- Where it sits: on the tip of a robot's forearm, between the tip and one cheek of the wrist's fork. The wrist's shaft passes through.
- Datum: the tip's machined face. The cheek begins 14.5 mm above it.
- The tip has a 90 mm bore and four M5 threads on R53.
- A taper bearing's outer ring ends 10.25 mm below the face and must be clamped inward. Its cage needs an 84 mm circle. The sleeve behind it is ground to fit, so that sleeve and outer rings are together 0.04 mm longer than the room between the bore's shoulder and this part's spigot. That gives the clamping, and this part then stays with its forearm.
- A 60 mm collar turns with the shaft; a 60 × 80 × 8 lip seal must run on it.
- A switching cam, 4 mm thick with an 88.3 mm bore, lies on this part, is centred by it and shares its screws, whose heads are 2.75 mm high.
- Slow rocking, grease inside, dust outside.
- One per robot, 150 robots a year.

Three jobs share 14.5 mm of height: clamp the bearing, hold the seal, centre the cam. A ring turned from 6061-T6 does all three, with its diameters cut true to one another.

The 10.25 mm spigot is 89.97 mm across and presses on the outer ring with a 3 mm rim, bored to 84 mm for the cage. The seal sits above it in an 80 mm seat and goes in from the bearing's side. A 2 mm lip with a 66 mm hole stops it at the outside and leaves 3 mm round the collar.

The flange is 120 mm wide and only 4 mm thick. An 88 mm boss rises another 4 mm and fills the cam's bore, so cam and boss end level, 8 mm over the tip. With the screw heads the stack is 10.75 mm high, which leaves 3.75 mm to the cheek.

The model, in build123d:

```python
"""Seal carrier."""

import math
from collections import namedtuple
from build123d import *

FOREARM = 1400
STOCK = 3
SPOT = 2.5
LEAD_IN, FIT = 0.8, 0.03  # chamfer at the mouth of a fit, and what a spigot is smaller than its bore
CLEARANCE = {3: 3.4, 4: 4.5, 5: 5.5, 6: 6.6, 8: 9, 10: 11, 12: 13.5, 16: 17.5, 20: 22}
ZERO_SLOT = (8, 4)
FOREARM_Y = (-74, 66)
TAPER = (50, 90, 21.75, 20, 17)  # bearing 30210: bore, outside, width, inner ring, outer ring
PIVOT_SEAL, PIVOT_RELIEF, PIVOT_STEP = (60, 80, 8), 84, 16
WRIST_SLEEVE = 72.5
CARRIER_D, CARRIER_T, CARRIER_BOSS, CARRIER_BOLTS = 120, 8, 88, (53, 4, 5)
CAM_T = 4
Holes = namedtuple("Holes", "places d depth tap pitch reamed left", defaults=(0, 0, False, False))


def polar(r, angle, centre=(0, 0)):
    return centre[0] + r * math.cos(math.radians(angle)), centre[1] + r * math.sin(math.radians(angle))


def far(y, x=0, z=0):
    """A face that looks toward +Y; up gives one that looks toward +Z."""
    return Pos(x, y, z) * Rot(-90, 0, 0)


def up(z, x=0, y=0):
    return Pos(x, y, z)


def ring_of(place, bolts, start=None):
    """A bolt circle (radius, count, ...) on a face; it straddles the x axis unless start is given."""
    radius, count = bolts[:2]
    return [place * Pos(*polar(radius, (180 / count if start is None else start) + 360 * k / count)) for k in range(count)]


def turned(*profile):
    """A body of revolution about Z from (radius, z) corners."""
    with BuildPart() as body:
        with BuildSketch(Plane.XZ):
            Polygon(*profile, align=None)
        revolve(axis=Axis.Z)
    return body.part


def eased(*profile, edge=LEAD_IN):
    """An anticlockwise profile with its square outer corners chamfered."""
    corners = []
    for before, corner, after in zip(profile[-1:] + profile[:-1], profile, profile[1:] + profile[:1]):
        come, go = Vector(corner) - Vector(before), Vector(after) - Vector(corner)
        square = corner[0] > 0 and come.normalized().cross(go.normalized()).Z > 0.99 and min(come.length, go.length) > 2.4 * edge
        corners += [tuple(Vector(corner) + way.normalized() * edge)[:2] for way in (-come, go)] if square else [corner]
    return corners


def clear(places, d, depth):
    return Holes(places, CLEARANCE[d], depth + 1)


def drilled(holes):
    """What drill and tap take out, from the face down."""
    r, thread = holes.d / 2, holes.depth - 3 * holes.pitch
    mouth = [(holes.tap / 2, 1), (holes.tap / 2, -thread), (r, -thread)] if holes.tap else [(r + LEAD_IN + 1, 1), (r, -LEAD_IN)] if holes.reamed else [(r, 1)]
    tool = turned((0, 1), *mouth, (r, -holes.depth), (0, -holes.depth - r / math.tan(math.radians(59))))
    return [place * tool for place in holes.places]


def milled(seat):
    """What the cutter takes out; a seat that fits has a lead-in, and an island in its middle stays."""
    r, island = seat.d / 2, seat.island / 2
    mouth = [(r + LEAD_IN, 0), (r, -LEAD_IN)] if seat.fit else [(r, 0)]
    return seat.place * turned((island, STOCK + 2), (mouth[0][0], STOCK + 2), *mouth, (r, -seat.depth), (island, -seat.depth))


def zero_slot(notch):
    """A radial slot along a face's x, between the cutter's two end places."""
    with BuildPart() as slot:
        with BuildSketch(notch.place * up(-ZERO_SLOT[1], (notch.start + notch.end) / 2)):
            SlotCenterToCenter(abs(notch.end - notch.start), ZERO_SLOT[0])
        extrude(amount=ZERO_SLOT[1] + 1)
    return slot.part


def machined(casting, seats, holes, notches=()):
    with BuildPart() as piece:
        add(casting)
        for seat in seats.values():
            add(milled(seat), mode=Mode.SUBTRACT)
        for group in holes.values():
            add(drilled(group), mode=Mode.SUBTRACT)
        for notch in notches:
            add(zero_slot(notch), mode=Mode.SUBTRACT)
    return piece.part


TIP_FACE = far(FOREARM_Y[1] - SPOT, FOREARM)
SEAL_TRACK = (PIVOT_SEAL[0] - FIT) / 2
WRIST_BACKS = (FOREARM_Y[0] + PIVOT_STEP, FOREARM_Y[0] + PIVOT_STEP + 2 * TAPER[2] + WRIST_SLEEVE)
SPIGOT_R = (TAPER[1] - FIT) / 2
CARRIER_SPIGOT = TIP_FACE.position.Y - WRIST_BACKS[1] + TAPER[2] - TAPER[4]
CARRIER_PROFILE = eased((PIVOT_RELIEF / 2, -CARRIER_SPIGOT), (SPIGOT_R, -CARRIER_SPIGOT), (SPIGOT_R, 0), (CARRIER_D / 2, 0), (CARRIER_D / 2, CARRIER_T - CAM_T), (CARRIER_BOSS / 2, CARRIER_T - CAM_T),
                        (CARRIER_BOSS / 2, CARRIER_T), (SEAL_TRACK + 3, CARRIER_T), (SEAL_TRACK + 3, CARRIER_T - 2), (PIVOT_SEAL[1] / 2, CARRIER_T - 2), (PIVOT_SEAL[1] / 2, 8 - CARRIER_SPIGOT), (PIVOT_RELIEF / 2, 8 - CARRIER_SPIGOT), edge=0.5)
CARRIER_HOLES = {"screws": clear(ring_of(up(CARRIER_T - CAM_T), CARRIER_BOLTS), 5, CARRIER_T - CAM_T)}

with BuildPart() as carrier:
    add(turned(*CARRIER_PROFILE))

result = machined(carrier.part, {}, CARRIER_HOLES)
```
